- Catches slag and small parts under a laser table, and closes the space above against air from below.
- Scrap falls from a mouth 350 mm deep, in the direction of pull, and 560 wide, 95 mm above the floor.
- It slides in two channels, 604 mm apart inside. Their lower lips have tops at 17 mm above the floor and reach in to 556 apart; their upper lips begin at 93.
- A stop at the inner end lies 195 mm behind the mouth's centre. The channels end 455 in front of it.
- A handle with ends 200 mm apart will be welded to the outer wall.
- Load: about 40 kg of scrap, some of it hot.
- 1200 a year.

The mouth sets the plan. At 390 x 600 mm outside, the drawer reaches 18 mm past the mouth on every side within its walls, and has 2 mm of play to each channel. A height of 74 leaves 2 mm under the upper lips and a gap of only 4 to the mouth.

It is one blank of 2 mm S235 with four walls folded up. The inner and outer walls span between the channels like beams: 400 N over 600 mm gives about 8 MPa in them.

The corners are relieved for bending and stay open by about 6 mm. That saves four welds, but fine slag can leak there. The volume is 17 litres.

The part in CadQuery (millimetres):

```python
"""Scrap drawer. Its origin lies below the middle of the mouth, on the channels' lower lips, 17 above the floor; it pulls out toward +x."""

import math
import cadquery as cq

DRAWER = (390, 600, 74)
MEDIUM = 2

x, y, height = DRAWER[0] / 2, DRAWER[1] / 2, DRAWER[2]
t = r = MEDIUM
back = r + t
relief = t


def bent(plane, edge, half):
    """A flange bent up from the floor, its outer face at the edge, reaching half its length to both sides of the plane."""
    middle, slant = edge - back, math.sqrt(0.5)
    return (
        cq.Workplane(plane)
        .moveTo(middle, 0)
        .threePointArc((middle + (r + t) * slant, back - (r + t) * slant), (edge, back))
        .lineTo(edge, height)
        .lineTo(edge - t, height)
        .lineTo(edge - t, back)
        .threePointArc((middle + r * slant, back - r * slant), (middle, t))
        .close()
        .extrude(half, both=True)
    )


front = bent("XZ", x, y - back - relief)
side = bent("YZ", y, x - back - relief)

drawer = (
    cq.Workplane("XY")
    .box(2 * (x - back), 2 * (y - back), t, centered=(True, True, False))
    .union(front)
    .union(front.mirror("YZ"))
    .union(side)
    .union(side.mirror("XZ"))
)

result = drawer
```
